Two drives in a robot hand have their motor beside the screw, not behind it. Each needs a pair of gears to carry the motion across at 1:1, and one gear design should serve all four places.

The shafts are parallel, 12.5 mm apart and 3 mm in diameter, each with two flats 2 mm across. At assembly the flats of both shafts stand parallel, square to the line between the shafts. There is room for 14.5 mm in diameter and 3 mm in width.

The peak torque is 146 N mm, in either direction, and the speed up to about 840 rpm. The gears are greased once and must not wear loose, because the position is measured on the motor's side.

1,600 a year.

At 1:1, each pitch circle must be 12.5 mm. Module 0.5 gives 25 teeth and a tip diameter of 13.5 mm, inside the room.

The odd number is useful. With a tooth gap on the side square to one flat, there is a tooth on the opposite side, so two identical gears mesh with their flats parallel.

At 146 N mm the teeth carry 23 N. Over a 2 mm width that bends them at about 70 MPa, so strength is no issue; wear is. I choose 42CrMo4, turned, broached, hobbed on its bore and hardened. Each gear's teeth are cut 0.06 mm thin, which gives a pair 0.12 mm of backlash.

The bore is 3.03 mm with flats 2.03 mm apart. The flats carry the torque, at a mean pressure of about 58 MPa, and retaining compound only has to keep the gear from sliding off.

CAD program (FreeCAD, mm):

```python
"""Gear."""

import math
import FreeCAD as App
import Part
from FreeCAD import Vector

MODULE, PRESSURE_ANGLE, BACKLASH, GEAR_TEETH, GEAR_T = 0.5, 20, 0.06, 25, 2
GEAR_CENTRES = MODULE * GEAR_TEETH
SHAFT_D = 3
SHAFT_FLATS = 2
EASY = 0.03


def polar(radius, degrees):
    return Vector(radius * math.cos(math.radians(degrees)), radius * math.sin(math.radians(degrees)), 0)


def gear_bore():
    width = SHAFT_FLATS + EASY
    flats = Part.makeBox(width, 4, GEAR_T, Vector(-width / 2, -2, 0))
    return Part.makeCylinder((SHAFT_D + EASY) / 2, GEAR_T).common(flats)


pitch_r, step = GEAR_CENTRES / 2, 360 / GEAR_TEETH
base_r, root_r, tip_r = pitch_r * math.cos(math.radians(PRESSURE_ANGLE)), pitch_r - 1.25 * MODULE, pitch_r + MODULE
involute = lambda r: math.tan(a := math.acos(min(base_r / r, 1))) - a
gap = lambda r: math.degrees((math.pi * MODULE / 2 + BACKLASH) / (2 * pitch_r) - involute(pitch_r) + involute(r))

flanks = [[polar(r, side * gap(r)) for r in (root_r, base_r, pitch_r, tip_r + 0.1)] for side in (1, -1)]
(root_1, base_1, pitch_1, tip_1), (root_2, base_2, pitch_2, tip_2) = flanks
outline = [
    Part.LineSegment(root_1, base_1),
    Part.Arc(base_1, pitch_1, tip_1),
    Part.LineSegment(tip_1, tip_2),
    Part.Arc(tip_2, pitch_2, base_2),
    Part.LineSegment(base_2, root_2),
    Part.LineSegment(root_2, root_1),
]
tooth_gap = Part.Face(Part.Wire([curve.toShape() for curve in outline])).extrude(Vector(0, 0, GEAR_T))

gear = Part.makeCylinder(tip_r, GEAR_T)
gear = gear.cut([tooth_gap.rotated(Vector(0, 0, 0), Vector(0, 0, 1), k * step) for k in range(GEAR_TEETH)])
gear = gear.cut(gear_bore())

result = gear
Part.show(result)
```
